- Closes the top bearing cartridge of a flywheel that runs in vacuum, and carries two sensors.
- Datum: cartridge axis and its flat end face. That face has a groove with an O-ring of 93 mm mean diameter, and four M6 threads on a 116 mm circle, at 45° to the sensors' line.
- Speed sensor: M12 x 1 with 12 mm of thread, sealed under its head. It must reach through to a toothed target, 30 mm off the axis.
- Vibration sensor: M6 stud, 5 mm long, which needs a stiff seat. It may sit opposite the first. Both have 19 mm hexagons.
- The heads of the cartridge's own screws leave a circle of 148 mm free.
- One bar presses from outside.
- 100 a year are needed.

Air pressure hardly loads this cover. One bar over the 93 mm seal is about 680 N, and bends a 12 mm steel disc to roughly 2 MPa. The speed sensor sets the thickness, as its thread is 12 mm long.

A plain disc of C45, turned from a sawn blank, is enough. Steel gives the vibration sensor a stiff seat, and nickel plating keeps the sealing face from rusting. The groove is in the cartridge, so the underside stays flat.

The diameter is 128 mm. It supports the M6 screws' 10 mm heads on their 116 mm circle, and stays 10 mm inside the cartridge's screw heads.

The speed sensor's thread goes right through, 30 mm off the axis, and its own ring seals it. The vibration sensor's M6 thread lies opposite and is blind. It has 6.5 mm of thread for the 5 mm stud, and 3.5 mm of steel remains below the drilled hole, so it can't leak.

The part in CadQuery (millimetres):

```python
"""Sensor cover."""

import cadquery as cq

PITCH = {4: 0.7, 5: 0.8, 6: 1, 8: 1.25, 10: 1.5, 12: 1.75, 16: 2, 24: 3}  # ISO 261 coarse threads
CLEAR = {4: 4.5, 5: 5.5, 6: 6.6, 8: 9, 10: 11, 12: 13.5, 16: 17.5, 24: 26}  # ISO 273 medium holes
COVER_SCREWS = 4
COVER_SCREW_R = 58
COVER_D = 128
COVER_T = 12
SENSOR_R = 30
STUD_THREAD = 6.5


def tapped(body, points, d, depth):
    """Blind threads from the top face, with the core hole two pitches deeper."""
    return (
        body.faces(">Z").workplane(origin=(0, 0, 0))
        .pushPoints(points)
        .cboreHole(round(d - PITCH[d], 1), d, depth, depth + 2 * PITCH[d])
    )


def make_bearing_cover():
    return (
        cq.Workplane("XY")
        .circle(COVER_D / 2)
        .extrude(COVER_T)
        .faces(">Z").workplane(origin=(0, 0, 0))
        .polarArray(COVER_SCREW_R, 45, 360, COVER_SCREWS)
        .hole(CLEAR[6])
    )


cover = (
    make_bearing_cover()
    .faces(">Z").workplane(origin=(0, 0, 0))
    .pushPoints([(SENSOR_R, 0)])
    .hole(12)
)
cover = tapped(cover, [(-SENSOR_R, 0)], 6, STUD_THREAD)

result = cover
```
